A fin on an underwater vehicle turns on this stock, which also carries the steering torque. All distances run outward from the hull's axis. A yoke with a 6.03 mm bore grips the stock from 16 to 26 mm, with a 2.5 mm cross pin at 21 mm. Two plain bushes of 8 mm bore support it at 27.5 to 32 mm and 52.5 to 57 mm. The fin's socket, 8.1 mm in bore, runs from 58.5 to 116 mm, and a 3 mm dowel along the fin's chord crosses it at 66 mm to set the fin's angle. A sideways knock of 50 N may land on the fin's tip at 190 mm, and the servo can put 1.7 N m through the yoke. The stock works wet, in salt water, and turns ±32°. Output is 20 a year.

Bending from the knock sizes this part. I use cold-drawn 316 bar of 7.938 mm, which runs in an 8 mm bush as drawn, so its diameter is turned down only at the neck. At the dowel's hole the moment is 50 N × 124 mm = 6.2 N m. Over 45 mm³ that is about 140 MPa if the fin gives no help, below the annealed yield of about 205 MPa.

The inner end is turned to 6 mm for 10 mm, to enter the yoke. The neck lies inboard of both bushes, so the knock does not bend it. At 1.7 N m its cross pin sees 283 N on each side.

The two cross holes are parallel and are drilled in one holding, because any twist between them would turn the fin against its yoke. The dowel's hole is then reamed to 3 mm H7, since a drilled one would leave the dowel slack. The stock is 100 mm long, which leaves 57.5 mm in the fin for the bond. Both ends are chamfered, the inner to enter bushes and yoke, the outer to enter the fin.

The part in CadQuery (millimetres):

```python
"""Fin stock. z runs outward from its inner end, which lies 16 mm from the hull's axis."""

import cadquery as cq

LEAD_IN = 0.5
STOCK_D = 7.938
BUSH_FLANGE_T = 1
END_PLAY = 0.5
BOSS_FOOT = 27.5
STOCK_L = 100
NECK_D = 6
DOWEL_D = 3
DOWEL_Z = 66
YOKE_THROAT = 16
YOKE_TOP = BOSS_FOOT - BUSH_FLANGE_T - END_PLAY
YOKE_PIN_D = 2.5

NECK_L = YOKE_TOP - YOKE_THROAT
STOCK_NECK = [(NECK_D / 2 - LEAD_IN, 0), (NECK_D / 2, LEAD_IN), (NECK_D / 2, NECK_L), (STOCK_D / 2 - 0.3, NECK_L), (STOCK_D / 2, NECK_L + 0.3)]
STOCK_DOWEL_Z = DOWEL_Z - YOKE_THROAT

# Two bushes outboard of the neck take a knock on the fin, so the knock does not bend the neck
stock = (
    cq.Workplane("XZ")
    .polyline([
        (0, 0),
        *STOCK_NECK,
        (STOCK_D / 2, STOCK_L - LEAD_IN),
        (STOCK_D / 2 - LEAD_IN, STOCK_L),
        (0, STOCK_L),
    ])
    .close()
    .revolve(360, (0, 0, 0), (0, 1, 0))
)
yoke_pin_hole = cq.Workplane("YZ").center(0, NECK_L / 2).circle(YOKE_PIN_D / 2).extrude(NECK_D, both=True)
# parallel to the neck's hole
dowel_hole = cq.Workplane("YZ").center(0, STOCK_DOWEL_Z).circle(DOWEL_D / 2).extrude(STOCK_D, both=True)

result = stock.cut(yoke_pin_hole).cut(dowel_hole)
```
